- Closes the end of a drone's arm tube round three electric leads, and holds them against a tug.
- Tube bore: 27 mm.
- Leads, from the tube's centre: two of 4 mm at 6 to the left and right, and one of 2 mm at 5.5 above.
- The leads already have their plugs on when the seal is fitted, and the plugs are much larger than the leads.
- It has to come off again for repairs, without cutting a lead.
- Spray, wash water and vibration; no pressure.
- Each drone has six arms with a seal at both ends: 6,000 a year.

The plugs can't pass through a closed hole, so the bung has to open sideways. I cut a slit 0.2 wide from each of the three holes out to the rim, and the bung is then wrapped round the finished loom.

It is 27.6 across for a 27 bore. Pushing it in takes 0.6 × π = 1.9 mm out of its circumference, and the three slits together are 0.6 mm wide. That leaves 1.3 mm to press them shut and grip the leads. A bung cut 0.2 mm too small gives up just 0.4 × π = 1.3 mm, and even that one has 0.7 mm of squeeze left. The holes are the same size as the leads, and that squeeze makes them grip. Slits 0.6 wide would take 1.8 mm together: a bung of the right size would have only 0.1 mm left, and the small one's slits would stay open by 0.5 mm in all, so it couldn't be relied on to seal or to hold.

EPDM stands water and weather. The shape is flat, so a water jet cuts it from 4 mm sheet, which suits 6,000 a year and needs no mould. Each slit is a single pass of the jet, about 0.2 wide. A steel-rule die can't take out so narrow a strip, and would leave a ragged 2 mm hole in rubber twice as thick. The narrowest rubber between two holes is about 5 mm.

The model, in FreeCAD:

```python
"""Lead bung. Slit to each hole, so that it goes round leads that already have their plugs; the tube squeezes the slits shut."""

import math
import FreeCAD as App
import Part
from FreeCAD import Vector

TUBE_D, TUBE_WALL = 30, 1.5
BUNG_T = 4
BUNG_GRIP = 0.6
BUNG_SLIT = 0.2  # one pass of the water jet; wider slits could stay open in the tube
ARM_LEADS = [(4, -6, 0), (4, 6, 0), (2, 0, 5.5)]  # diameter, across, up

bung = Part.makeCylinder((TUBE_D - 2 * TUBE_WALL + BUNG_GRIP) / 2, BUNG_T)
for d, across, up in ARM_LEADS:
    hole = Part.makeCylinder(d / 2, BUNG_T)
    slit = Part.makeBox(TUBE_D, BUNG_SLIT, BUNG_T, Vector(0, -BUNG_SLIT / 2, 0))
    lead = hole.fuse(slit)
    lead.Placement = App.Placement(
        Vector(across, up, 0),
        App.Rotation(Vector(0, 0, 1), math.degrees(math.atan2(up, across))),
    )
    bung = bung.cut(lead)

result = bung.removeSplitter()
Part.show(result)
```
